To swing an espresso machine's steam pipe over a milk jug, the user takes hold of it at its lower bend, which gets far too hot to touch. The pipe is 10 mm in outside diameter and polished; it bends there by 39° on a centreline radius of 20 mm, with 28 mm of straight pipe above the bend and 79 mm below. The last 70 mm, up to the end of the nozzle, must stay bare to dip into milk. Our yearly need is 60,000 hand-holds that stay where they are put, withstand steam heat and can be wiped clean; they go on over the pipe's lower end before the nozzle is fitted.

Silicone stands the steam's heat, conducts it poorly and stretches, so a plain sleeve is enough.

The bore is 9.7 mm on a 10 mm pipe. That 3% stretch grips without glue, and the sleeve can still be pushed on from the lower end. The outside is 15.5 mm, which puts about 2.8 mm of rubber between pipe and fingers. How warm it gets in long use has to be tested.

The sleeve is moulded to the bend's own 20 mm radius, so it lies close and can't creep along the pipe. It covers the bend and about 19 mm of straight pipe on each side, some 52 mm in all, enough for a thumb and two fingers. The dipping end stays bare.

It is compression-moulded round a bent core and stripped off it.

The model, in FreeCAD:

```python
"""Wand grip."""

import math

import FreeCAD as App
import Part
from FreeCAD import Vector

WAND_BEND = 20
GRIP_D = 15.5
GRIP_BORE = 9.7
WAND_LINE = [(0, 0, 8), (0, 0, -19), (5, -33, -48), (-3, -50, -132)]


def grip_line():
    """The wand's second bend, laid flat."""
    a, b, c = [Vector(*p) for p in WAND_LINE[1:]]
    angle = (b - a).getAngle(c - b)
    return (
        Vector(-math.cos(angle), math.sin(angle), 0) * 26,
        Vector(0, 0, 0),
        Vector(27, 0, 0),
    )


d = GRIP_D
inside = GRIP_BORE
bend = WAND_BEND

# the bend's arc touches both legs at the same distance from the corner
start, corner, end = grip_line()
turn = (corner - start).getAngle(end - corner)
setback = bend * math.tan(turn / 2)
arc_start = corner + (start - corner).normalize() * setback
arc_end = corner + (end - corner).normalize() * setback
arc_center = arc_end + Vector(0, bend, 0)


def ring(center, normal):
    """The grip's cross-section."""
    circles = [Part.Wire(Part.makeCircle(size / 2, center, normal)) for size in (d, inside)]
    return Part.makeFace(circles, "Part::FaceMakerBullseye")


first_leg = ring(start, corner - start).extrude(arc_start - start)
elbow = ring(arc_start, corner - start).revolve(arc_center, Vector(0, 0, 1), math.degrees(turn))
second_leg = ring(arc_end, end - corner).extrude(end - arc_end)

result = first_leg.multiFuse([elbow, second_leg]).removeSplitter()
Part.show(result)
```
